- Where it works: on a reducer's input shaft at 3,000 rpm, in grease, giving the input seal a track to run on. Zero is the upper face of the shaft's rear ball bearing.
- Shaft: seat of 30.02 mm from 0.2 mm upward; the part is pushed on from the bearing's end.
- Above: a thin washer whose underside lies at 4 mm and must be held there.
- Below: the bearing's inner ring, 33.4 mm across. It needs 0.2 mm of float, and the part is its shoulder.
- Seal 35 x 42 x 4, from 0 to 4 mm, lip at 2.7 to 3 mm and 34.4 mm across when free. The seal slides over the part blind, from below, each time the unit is opened.
- Quantity: 1,200 a year.

A lip at 3,000 rpm rubs at π × 0.035 × 50 = 5.5 m/s, so its track must be hard and smooth. The sleeve is 100Cr6, turned from tube, through-hardened and ground. The track is plunge-ground, because a wheel that travels along it would leave a fine spiral that can pump grease past the lip.

The bore is 30.00 mm, a 0.02 mm press on the seat, with a 0.3 mm chamfer at the end that goes on first. The length of 3.8 mm fills the space from the washer down to the bearing's float.

The seal goes over blind, so the lower end tapers by 0.4 mm in radius over 1.2 mm and opens the lip gently. The lip then runs at least 2.5 mm from that end, on the full 35 mm diameter.

The model, in build123d:

```python
"""Seal sleeve. Here z = 0 is its lower end, 0.2 mm above the bearing's upper face."""

from math import hypot
from build123d import *

HEIGHT = 45.5
EDGE = 0.3
MOUTH = 0.1
SPACER_T = 0.3
ECCENTRIC_L = 5.9
NECK_W = 0.6
CRANK_L = 2 * ECCENTRIC_L + NECK_W
SHAFT_D = 30
BEARING_W = 7
WASHER_T = SPACER_T
SEAL_SLEEVE_D = 35
SEAL_LEAD = (0.4, 1.2)
SHAFT_FLOAT = 0.2
MOTOR_PILOT_H = 3
MOTOR_PILOT_DEPTH = MOTOR_PILOT_H + 0.2  # the motor seats on its flange
BEARING_STOP = 0.8
RECESS_DEPTH = 10.5
BEARING_Z = (HEIGHT - RECESS_DEPTH - BEARING_W, MOTOR_PILOT_DEPTH + BEARING_STOP)  # front, rear
GEAR_Z = BEARING_Z[0] - WASHER_T - CRANK_L / 2  # middle of the cycloid stage
INPUT_SEAL_Z = BEARING_Z[1] + BEARING_W
SEAL_SLEEVE_Z, REAR_WASHER_Z = INPUT_SEAL_Z + SHAFT_FLOAT, GEAR_Z - CRANK_L / 2 - WASHER_T
SEAL_SLEEVE_L = REAR_WASHER_Z - SEAL_SLEEVE_Z
SEAL_SLEEVE_SECTION = [
    (SEAL_SLEEVE_D / 2 - SEAL_LEAD[0], 0), (SEAL_SLEEVE_D / 2, SEAL_LEAD[1]), (SEAL_SLEEVE_D / 2, SEAL_SLEEVE_L, MOUTH),
    (SHAFT_D / 2, SEAL_SLEEVE_L, EDGE), (SHAFT_D / 2, 0, MOUTH)]


def chamfered(corners):
    """The points of a closed section, with its corners' chamfers cut."""
    points = []
    for k, (r, z, *size) in enumerate(corners):
        if not any(size):
            points.append((r, z))
            continue
        for r1, z1, *_ in (corners[k - 1], corners[(k + 1) % len(corners)]):
            part = size[0] / hypot(r1 - r, z1 - z)
            points.append((r + (r1 - r) * part, z + (z1 - z) * part))
    return points


def half_section(corners):
    with BuildSketch(Plane.XZ) as sketch:
        Polygon(*chamfered(corners), align=None)
    return sketch.sketch


corners = SEAL_SLEEVE_SECTION

with BuildPart() as part:
    revolve(half_section(corners), Axis.Z)

result = part.part
```
